The upper half of a floor-mounted lifting arm turns on this upright shaft, which brings about 7 kNm of bending and 5 kN of weight into a fixed housing. Measured down from the underside of the plate that it carries: the housing begins at 24 mm, a lip seal for a 100 mm shaft lies at 25 to 37, two 30216 bearings (80 mm bore) lie at 39 to 67.25 and 275.75 to 304, and a tab washer (1.75 thick, 10 mm key) and a KM16 nut (M80 × 2, 15 thick) follow. The plate is 20 mm thick, with an 80.2 mm bore and eight M12 screws on a 116 mm circle. Compressed air must pass from a G1/2 union at the bottom to a G1/2 fitting at the top. 40 are needed a year, for indoor use.

Bending decides the material. At the first bearing's shoulder the section is 80 mm with a 19 mm bore: 7 kNm / 50 cm³ = 140 MPa, rising and falling with every load. I take heat-treated 42CrMo4 bar and turn it, with an R2 fillet at that shoulder, the most that the bearing's own corner allows for.

The head is 140 mm across and 22 mm thick. That leaves 2 mm to the housing and gives the eight M12 threads nearly two diameters of depth. A 14 mm high, 80 mm spigot centres the plate. The seal runs on a 100 mm seat, ground like the bearing seats.

A 5 mm wide relief lies under the second bearing's lower end. Then comes the M80 × 2 thread, with a 10 mm keyway, 3.5 mm deep, for the washer's tab. The bore is the G1/2 tapping size right through, so both ends are simply tapped.

CAD program (build123d, mm):

```python
"""Slew spindle, drawn upside down: z = 0 is the underside of the plate, and z grows downward from there."""

from collections import namedtuple
from math import cos, radians, sin
from build123d import *

Port = namedtuple("Port", "d pitch depth drill")  # ISO 228 pipe threads
G12 = Port(20.96, 1.814, 12, 19.05)
LEAD_IN = 1
Taper = namedtuple("Taper", "name bore od width cone cup fillet grams")  # ISO 355 tapered roller bearings
LockNut = namedtuple("LockNut", "size pitch od t washer_od washer_t key grams washer_grams")  # ISO 2982 nuts and tab washers
Swivel = namedtuple("Swivel", "bearing nut seal seal_t hub_d hub_end last head_d head_t spigot_d spigot_h screw screw_circle passage")
SLEW_UNIT = Swivel(Taper("30216", 80, 140, 28.25, 26, 22, 2, 1680), LockNut(16, 2, 105, 15, 112, 1.75, 10, 400, 46), 100, 12, 162, 307, 304, 140, 22, 80, 14, 12, 116, G12.drill)
HUB_GAP = 2
SPINDLE_TIP = 3
SPINDLE_SCREWS = 8
KEYWAY_DEPTH = 3.5
RELIEF_W = 5
RELIEF_DEPTH = 1.5
ON_FLOOR = (Align.CENTER, Align.CENTER, Align.MIN)
FLIP = Rot(180, 0, 0)


def polar(radius, angle):
    return radius * cos(radians(angle)), radius * sin(radians(angle))


def circle_of(diameter, angles):
    return [polar(diameter / 2, angle) for angle in angles]


def evenly(count, first=0):
    return [first + 360 * k / count for k in range(count)]


Round = namedtuple("Round", "r")


def half_section(*points):
    """The sketch that a round piece is revolved from: (radius, z), and a third entry where the corner is chamfered or Round."""
    corners, rounds = [], [point for point in points if isinstance(point[-1], Round)]
    for before, here, after in zip(points[-1:] + points[:-1], points, points[1:] + points[:1]):
        corner = Vector(here[:2])
        corners += [corner + (Vector(other[:2]) - corner).normalized() * here[2] for other in (before, after)] if len(here) == 3 and here not in rounds else [corner]
    with BuildSketch(Plane.XZ) as section:
        Polygon(*corners, align=None)
        for radius, z, blend in rounds:
            fillet(section.vertices().sort_by_distance((radius, z))[0], blend.r)
    return section.sketch


def first_seat(unit):
    """Where the bearing next to the spindle's head begins."""
    return unit.head_t + 2 * HUB_GAP + 1 + unit.seal_t


def spindle_end(unit):
    return unit.last + unit.nut.washer_t + unit.nut.t + SPINDLE_TIP


def spindle_screws(unit):
    return circle_of(unit.screw_circle, evenly(SPINDLE_SCREWS, 180 / SPINDLE_SCREWS))


unit = SLEW_UNIT

seat, end, bore, thread = unit.bearing.bore / 2, spindle_end(unit), unit.passage / 2, unit.last - SPINDLE_TIP
with BuildPart() as part:
    revolve(half_section((bore, -unit.spigot_h), (unit.spigot_d / 2, -unit.spigot_h, LEAD_IN), (unit.spigot_d / 2, 0), (unit.head_d / 2, 0, LEAD_IN),
                         (unit.head_d / 2, unit.head_t, LEAD_IN), (unit.seal / 2, unit.head_t), (unit.seal / 2, first_seat(unit), LEAD_IN),
                         (seat, first_seat(unit), Round(unit.bearing.fillet)),
                         (seat, thread - RELIEF_W), (seat - RELIEF_DEPTH, thread - RELIEF_W), (seat - RELIEF_DEPTH, thread), (seat, thread),
                         (seat, end, unit.nut.pitch), (bore, end)), Axis.Z)
    with BuildSketch(Plane.YZ.offset(seat - KEYWAY_DEPTH)):  # keyway of the tab washer
        with Locations((0, end)):
            SlotOverall(2 * (end - thread + RELIEF_W), unit.nut.key, rotation=90)
    extrude(amount=KEYWAY_DEPTH, mode=Mode.SUBTRACT)
    with Locations(*spindle_screws(unit)):
        Cylinder(unit.screw / 2, unit.head_t, align=ON_FLOOR, mode=Mode.SUBTRACT)
    if unit is SLEW_UNIT:  # G1/2 for the union at the bottom and the fitting at the top
        with Locations((0, 0, end), Pos(0, 0, -unit.spigot_h) * FLIP):
            Hole(G12.d / 2, G12.depth + 2 * G12.pitch)

result = part.part
```
